Design the tunnel over a robot vacuum's main roller. It leads dirt and air up into a removable dust box and carries the roller's drive. Datum: floor under the robot's centre; x left, y tailward, z up.
- Roller: 41.6 across its bristles, x ±75.5, axis y −14, z 19, 1,100 rpm.
- Chassis seat z 19; 2.9 screws at (25, −43), (−40, −43), (−86, 6).
- Gear case: bears on a face at x 80. Its 13.3 boss on the roller axis reaches in to x 74. 2.2 screws at (y, z) = (−39.5, 26.3) and (−20.4, 44.7). Stall torque 0.35 N m.
- Fixed bearing cap at the other end: 14 square, back at x −87, with a 26 mm flange out to x −77.6.
- Air opening, seen from above: x ±26, y ±7, in a flat seat 23.1 from the roller axis, falling 33° tailward. It carries a 62 x 26.2 foam frame.
- Suction 5,000 Pa; 300,000 a year.

A half-round vault of 21.5 mm radius leaves 0.4 to 0.7 mm round the bristles. It is moulded in PC-ABS with a 1.6 mm wall, so its outside lies about 23 from the axis and runs into the sloping gasket seat. The seat block is 63 mm wide, a little more than the foam, and hollow underneath, so the wall there stays at 1.8 mm.

A 2 mm flange rests on the chassis and takes the three screws. At the drive end the face is flat. A half-round notch of 6.8 mm radius centres the gear case's boss, and two drafted lugs carry its screws. They lie 26.5 mm from the axis and as far from each other. The notch is open below and can't hold the boss up, so the screws are counted on to take a stall as a pair, with 350/26.5 = 13.2 N on each.

The other end has a square pocket with 0.15 mm of play on each side, which keeps the bearing cap from turning. Everything but the drive end's face and screw holes draws straight up and down; one slide forms those.

The part in CadQuery (millimetres):

```python
"""Brush housing."""

import math
import cadquery as cq

WALL = 2
THIN = 1.6
DRAFT = 1
FINE_DRAFT = 0.6
CORNER = 1  # inside radius between walls
CLEAR = 3.2
SMALL_CLEAR = 2.4
ROLLER_Y = -14
ROLLER_Z = 19
TUNNEL_X = 78
TUNNEL_R = 21.5
CAP_W = 14
ROLLER_CASE_X = 80
ROLLER_RISE = 40
ROLLER_FIXINGS = [(24.2, 10.8), (21.4, -15.6)]
HOUSING_SCREWS = [(25, -43), (-40, -43), (-86, 6)]
INLET_SLOPE, INLET_SEAT, INLET_W, INLET_Y0, INLET_Y1 = 33, 23.1, 52, -7, 7


def polar(r, angle, about=(0, 0)):
    return about[0] + r * math.cos(math.radians(angle)), about[1] + r * math.sin(math.radians(angle))


def lean(height, draft=DRAFT):
    """How far a drafted wall leans over its height."""
    return height * math.tan(math.radians(draft))


def block(x0, x1, y0, y1, z0, z1, r=0, draft=DRAFT):
    """A block with corners of radius r that narrows toward z1 by the draft."""
    profile = cq.Sketch().rect(x1 - x0, y1 - y0)
    if r:
        profile = profile.vertices().fillet(r)
    return (
        cq.Workplane("XY", origin=((x0 + x1) / 2, (y0 + y1) / 2, z0))
        .placeSketch(profile)
        .extrude(z1 - z0, taper=draft)
    )


def rooted(body, z, r):
    """A body that stands on the face at z, with its root rounded. A thin sole, buried in that face, carries the radius."""
    box = body.val().BoundingBox()
    sole = cq.Workplane("XY", origin=(box.center.x, box.center.y, z - 0.4)).box(
        box.xlen + 2 * r + 0.4, box.ylen + 2 * r + 0.4, 0.38, centered=(True, True, False)
    )
    root = cq.selectors.BoxSelector(
        (box.xmin - 0.2, box.ymin - 0.2, z - 0.1),
        (box.xmax + 0.2, box.ymax + 0.2, z + 0.1),
        boundingbox=True,
    )
    return sole.union(body).edges(root).fillet(r)


def ear(at, r=2.7):
    """A screw ear, blended into the wall behind it."""
    reach, r1 = 3.4, r + 0.2
    turn = math.degrees(math.asin((r - r1) / reach))
    x, y = at
    inner = (x, y + reach)
    return (
        cq.Workplane("XY", origin=(0, 0, ROLLER_Z))
        .moveTo(*polar(r, 180 - turn, at))
        .threePointArc((x, y - r), polar(r, turn, at))
        .lineTo(*polar(r1, turn, inner))
        .threePointArc((x, y + reach + r1), polar(r1, 180 - turn, inner))
        .close()
        .extrude(WALL, taper=DRAFT)
    )


ROLLER_CASE = cq.Plane(
    origin=(ROLLER_CASE_X, ROLLER_Y, ROLLER_Z),
    xDir=(0, *polar(1, 180 - ROLLER_RISE)),
    normal=(1, 0, 0),
)
FLANGE_Z = ROLLER_Z + WALL


def under_slope(offset):
    """All that lies under the slope, at an offset from the roller's axis."""
    ny, nz = polar(1, 90 - INLET_SLOPE)
    z = lambda y: ROLLER_Z + (offset - (y - ROLLER_Y) * ny) / nz
    return (
        cq.Workplane("YZ")
        .polyline([(-40, 0), (20, 0), (20, z(20)), (-40, z(-40))])
        .close()
        .extrude(60, both=True)
    )


def half_round(r, rise, x0, x1):
    """A half-round bar along the roller's axis."""
    return (
        cq.Workplane("YZ", origin=(x0, 0, 0))
        .moveTo(ROLLER_Y + r, ROLLER_Z)
        .threePointArc((ROLLER_Y, ROLLER_Z + rise), (ROLLER_Y - r, ROLLER_Z))
        .close()
        .extrude(x1 - x0)
    )


def tunnel(r, x0, x1):
    """A half-round vault over the roller, with drafted ends."""
    return half_round(r, r - 0.3, x0 - 1, x1 + 1).intersect(
        block(x0, x1, -60, 40, ROLLER_Z, 60, draft=FINE_DRAFT)
    )


outer, cap = TUNNEL_R + THIN, CAP_W / 2 + 0.15

housing = rooted(tunnel(outer, -ROLLER_CASE_X, ROLLER_CASE_X + 1), FLANGE_Z, CORNER)
housing = housing.union(
    block(-ROLLER_CASE_X - 11, ROLLER_CASE_X + 1, ROLLER_Y - outer - 2, 12, ROLLER_Z, FLANGE_Z, 2)
)
for at in HOUSING_SCREWS[:2]:
    housing = housing.union(ear(at, 3.6))

# the seat round the inlet
housing = housing.union(
    block(-INLET_W / 2 - 6, INLET_W / 2 + 6, INLET_Y0 - 5.5, 11.8, ROLLER_Z, 60, 4)
    .intersect(under_slope(INLET_SEAT))
)

# pocket for the end cap
pocket = block(
    -ROLLER_CASE_X - 9, -TUNNEL_X, ROLLER_Y - cap - 1.8, ROLLER_Y + cap + 1.8,
    ROLLER_Z, ROLLER_Z + cap + 1.8, draft=FINE_DRAFT,
)
housing = housing.union(rooted(pocket, FLANGE_Z, CORNER))

for at in (ROLLER_CASE.toWorldCoords(at) for at in ROLLER_FIXINGS):
    housing = housing.union(
        block(
            TUNNEL_X - lean(at.z - ROLLER_Z, FINE_DRAFT), ROLLER_CASE_X + 1, at.y - 3.6, at.y + 3.6,
            ROLLER_Z, at.z + 2.8, draft=FINE_DRAFT,
        )
    )
housing = housing.cut(cq.Workplane("YZ", origin=(ROLLER_CASE_X, 0, 0)).rect(200, 200).extrude(10))

vault = tunnel(TUNNEL_R, -TUNNEL_X, TUNNEL_X).edges("not %LINE").fillet(THIN / 2)
housing = housing.cut(vault)

room = (
    block(-INLET_W / 2 - 4.2, INLET_W / 2 + 4.2, INLET_Y0 - 3.7, 10, ROLLER_Z, 60, 2.4)
    .intersect(under_slope(INLET_SEAT - 1.8))
    .faces(">Z").edges().fillet(CORNER)
)
housing = housing.cut(room)

seat = (
    block(
        -ROLLER_CASE_X - 7.2, -TUNNEL_X + 3, ROLLER_Y - cap, ROLLER_Y + cap,
        ROLLER_Z, ROLLER_Z + cap, draft=FINE_DRAFT,
    )
    .faces(">Z").edges("|X").fillet(CORNER)
)
housing = housing.cut(seat)

housing = housing.cut(half_round(6.8, 6.75, TUNNEL_X - 2, ROLLER_CASE_X))  # centres the gear case

# inlet hole
housing = housing.cut(
    block(-INLET_W / 2, INLET_W / 2, INLET_Y0, INLET_Y1, ROLLER_Z + 6, 62, 4, draft=0)
)

housing = housing.cut(
    cq.Workplane("XY", origin=(0, 0, ROLLER_Z))
    .pushPoints(HOUSING_SCREWS)
    .circle(CLEAR / 2)
    .extrude(WALL)
)
housing = housing.cut(
    cq.Workplane(ROLLER_CASE)
    .workplane(offset=-3)
    .pushPoints(ROLLER_FIXINGS)
    .circle(SMALL_CLEAR / 2)
    .extrude(33)
)

result = housing
```
